A drone's battery slides out to the rear. Design the finger tab that holds it in and lets it go; 1,000,000 a year.

The datum is the top edge of a sill on the craft, at its battery-side face; y is forward, z up.
- Sill: 1.09 mm thick, in an opening 12.2 mm wide and 3.5 mm high. Beyond it the craft's floor is at z -1.1.
- Spring: a steel leaf, 8 mm wide and 0.3 mm thick, underside at z -0.9, ending at y -2.4. It has two 2.7 mm holes at x 2 and -2, y -4.8. It bends about y -13.85 and lets the tab rise by 5 degrees.
- The battery's underside is at z -2.1, with an opening 12 mm wide that starts at y -10.9. The finger presses upward there. Over the opening, from y -9.4 to -7.9, a ledge of the case reaches in from each side to x 4.3 and -4.3, with its underside at z -0.33.
- The battery case stops the tab at z 2.75, just behind the sill.
- The tab must snap in by itself when the battery is pushed home.
- Load: 18 N rearward, when the craft backs into a wall.
- It sits next to lithium cells, so it must not feed a fire.

The tab needs a hook beyond the sill, a grip below and a joint to the leaf. All can be drawn straight from one tool, in flame-retardant PC-ABS.

The hook reaches over the sill and drops 0.9 mm behind it, with 0.16 mm of play. At 5 degrees it rises 15.1 x tan 5 = 1.3 mm, so it clears by 0.4 mm. Its nose is bevelled below, and rides up the sill when the battery goes in.

The hook is 11.4 mm wide and 1.5 mm thick. The 18 N act about 1.3 mm below its middle, which gives 5.5 MPa in bending and 1 MPa in tension. The pull is nearly in line with the leaf, so it hardly tends to lift the hook.

Two 2.6 mm pins pass the leaf's holes and are staked over it, and a rib encloses the leaf's end. The grip stands 0.2 mm proud of the battery, with three slots for the fingertip.

The model, in CadQuery:

```python
"""Battery latch. The ribbed grip, and the hook that lies behind the craft's sill. The brief's datum is at y 19.2, z 3.8 here."""

import cadquery as cq

COVER_WALL = 1.0  # the sill's nominal thickness; it is 1.09 at the hook
BAY_FRONT = 19.2
SILL_Z = 3.8
PACK_FRONT = 19
LATCH_HALF = 5.7
SLIT_END = 11.3  # front end of the case's ledges over the grip
LATCH_REAR = 8.6
GRIP_FRONT = 17.4
LATCH_Z = 2
GRIP_Z, GRIP_SLOTS, GRIP_PITCH, GRIP_SLOT = 1.5, 3, 2.7, (9.6, 1.8, 0.8)  # in the latch: width, length, corner
GRIP_DIP = (2.2, 0.25)  # in the ribs between the slots: half width, depth
LATCH_FRONT = PACK_FRONT - 0.3
HOOK_HALF = LATCH_HALF
HOOK_T = 1.5
HOOK_DEPTH = 0.9
LEAF_T, LEAF_HALF, LEAF_ENDS, LEAF_Z = 0.3, 4, (-2.7, 16.8), LATCH_Z + 0.9  # the latch's spring
LATCH_STAKE = (2, 14.4)
STAKE_D = 2.6
STAKE_HEAD = (3.6, 0.35)


def stakes(spot):
    """Two pins through the leaf, with their heads as they are staked."""
    x, y = spot
    spots = [(x, y), (-x, y)]
    top = LEAF_Z + LEAF_T
    pins = cq.Workplane("XY", origin=(0, 0, LEAF_Z - 0.1)).pushPoints(spots).circle(STAKE_D / 2).extrude(LEAF_T + 0.1)
    heads = cq.Workplane("XY", origin=(0, 0, top)).pushPoints(spots).circle(STAKE_HEAD[0] / 2).extrude(STAKE_HEAD[1])
    return pins.union(heads)


front, catch, shank = LATCH_FRONT, BAY_FRONT + COVER_WALL + 0.25, SILL_Z + 0.1
root, barb = LEAF_ENDS[1] + 0.3, SILL_Z - HOOK_DEPTH

grip = (
    cq.Workplane("XY", origin=(0, (LATCH_REAR + GRIP_FRONT) / 2, GRIP_Z))
    .box(2 * LATCH_HALF, GRIP_FRONT - LATCH_REAR, LEAF_Z - GRIP_Z, centered=(True, True, False))
    .edges("|Z")
    .fillet(2)
)
tongue = cq.Workplane("XY", origin=(0, GRIP_FRONT - 2, LATCH_Z)).box(
    2 * LATCH_HALF, front - GRIP_FRONT + 2, LEAF_Z - LATCH_Z, centered=(True, False, False)
)

width, length, corner = GRIP_SLOT
slots = (
    cq.Workplane("XY", origin=(0, 0, GRIP_Z))
    .pushPoints([(0, LATCH_REAR + 1.7 + GRIP_PITCH * k) for k in range(GRIP_SLOTS)])
    .box(width, length, LATCH_Z - GRIP_Z, centered=(True, True, False))
    .edges("|Z")
    .fillet(corner)
)
dip, depth = GRIP_DIP
dips = (
    cq.Workplane("XZ", origin=(0, LATCH_REAR + 1.7, 0))
    .polyline([(-dip - 0.5, GRIP_Z), (-dip, GRIP_Z + depth), (dip, GRIP_Z + depth), (dip + 0.5, GRIP_Z)])
    .close()
    .extrude(-GRIP_PITCH * (GRIP_SLOTS - 1))
)

# A rib round the leaf's end, the hook and the leaf's pins
rear, inner = SLIT_END + 0.4, LEAF_HALF + 0.3
rib = (
    cq.Workplane("XY", origin=(0, 0, LEAF_Z))
    .polyline([(-LATCH_HALF, rear), (-inner, rear), (-inner, root), (inner, root),
               (inner, rear), (LATCH_HALF, rear), (LATCH_HALF, front), (-LATCH_HALF, front)])
    .close()
    .extrude(shank - LEAF_Z)
)
hook = (
    cq.Workplane("YZ")
    .polyline([(root, shank), (catch, shank), (catch, barb), (catch + 0.6, barb), (catch + 2.5, shank + 0.4),
               (catch + 2.5, shank + HOOK_T - 0.4), (catch + 0.6, shank + HOOK_T), (root + 0.3, shank + HOOK_T)])
    .close()
    .extrude(HOOK_HALF, both=True)
)

result = grip.union(tongue).cut(slots).cut(dips).union(rib).union(hook).union(stakes(LATCH_STAKE))
```
